- One of two side walls of a hollow lifting boom, 28 mm wide over both walls.
- Datum: the front pivot axis. The rear pivot is 472 mm behind it at the same height. A Ø12 ram pin sits 177 mm behind and 25 mm below.
- A Ø24 boss passes through the wall at each pivot.
- The boom's 2 mm top plate has its upper face 14 mm above the pivots. Its 15 tabs are 10 mm wide at 30 mm pitch, centred between the pivots. Two 2 mm strips close the underside, with a slotted block, 50 mm long, between them for the ram's end.
- A mast tube passes 15.5 mm from the front pivot axis, and the boom swings 70° beside it.
- Loads on the boom: 394 N m upright bending at the ram pin; 379 N m twist; 371 N m sideways at the front pivot; compression 5.7 kN level, 8.3 kN raised; ram peak 5.4 kN.
- 200 a year; indoor, wiped.

Bending is greatest at the ram pin, so the wall is deepest there: 56 mm, against 28 mm at the ends. The outline is drawn tight round three discs, R14 at the pivots and R17 at the ram pin. R14 clears the mast by 1.5 mm.

Sideways bending sets the steel. With 2.5 mm walls the 28 × 28 box sees about 193 MPa at the front pivot. With 2 mm it would see 220, and welded 304 yields at 205. The 5.7 kN compression adds 25 MPa, which makes 218: in 304 the wall would be 13 MPa past yield. So it is cut from duplex 2205, which yields at 450 or more. That combination still needs a load test. In duplex 2 mm walls would hold too, at 220 + 27 = 247 MPa, but 2.5 mm makes the box 14% stiffer sideways.

The designers of the top plate and the strips are asked for duplex 2205 too, in the same 2 mm. The boom's welds take 2209 filler, also where the duplex meets the 304 of bosses and block: welded without filler, duplex can turn brittle.

Laser cutting gives outline, holes and slots in one go. Fifteen slots, 10.2 mm wide and 2 mm deep, locate the top plate for welding. The twist gives 114 MPa of shear in the walls, near 304's yield of 118, and 143 in the 2 mm top plate and strips, which is past it; duplex yields at 260 in shear. Half the ram's peak on the Ø12 hole is 2,700 / (12 × 2.5) = 90 MPa; that hole is cut at Ø11.5, and reamed in line to the Ø12 drawn after welding.

The model, in CadQuery:

```python
"""Boom side."""

import math
import cadquery as cq

SHEET = 2
BOOM_LENGTH = 472
BOOM_END_R = 14
BOOM_BELLY_R = 17
BOOM_SIDE = 2.5  # duplex 2205: 304 would yield under the sideways bending and compression at the front pivot
BOOM_TAB, BOOM_TAB_PLAY, BOOM_TAB_PITCH, BOOM_TABS = 10, 0.2, 30, 15
PUSH_PIN = (-177, -25)  # the actuator's pin, from the boom's pivot
PIN_D = 12
BOSS_D = 2 * (BOOM_END_R - SHEET)


def tangents(path):
    """The straight runs of a band laid round discs (x, y, radius; positive where it turns left): start and end of each."""
    runs = []
    for (x0, y0, r0), (x1, y1, r1) in zip(path, path[1:]):
        dx, dy = x1 - x0, y1 - y0
        heading = math.atan2(dy, dx) - math.asin((r1 - r0) / math.hypot(dx, dy))
        right = (math.sin(heading), -math.cos(heading))
        runs.append(((x0 + right[0] * r0, y0 + right[1] * r0), (x1 + right[0] * r1, y1 + right[1] * r1)))
    return runs


def round_corners(corners):
    """The smallest outline round discs (x, y, radius) that are listed anticlockwise."""
    runs = tangents([*corners, corners[0]])
    outline = cq.Workplane("XY").moveTo(*runs[0][0])
    for (_, end), (following, _) in zip(runs, runs[1:] + runs[:1]):
        outline = outline.lineTo(*end).tangentArcPoint(following, relative=False)
    return outline.close()


BOOM_CORNERS = [(-BOOM_LENGTH, 0, BOOM_END_R), (*PUSH_PIN, BOOM_BELLY_R), (0, 0, BOOM_END_R)]

result = (
    round_corners(BOOM_CORNERS)
    .extrude(BOOM_SIDE)
    .pushPoints([(0, 0), (-BOOM_LENGTH, 0)])
    .circle((BOSS_D + 0.2) / 2)
    .cutThruAll()
    .pushPoints([PUSH_PIN])
    .circle(PIN_D / 2)
    .cutThruAll()
    .center(-BOOM_LENGTH / 2, BOOM_END_R)
    .rarray(BOOM_TAB_PITCH, 1, BOOM_TABS, 1)
    .rect(BOOM_TAB + BOOM_TAB_PLAY, 2 * SHEET)
    .cutThruAll()
)
```
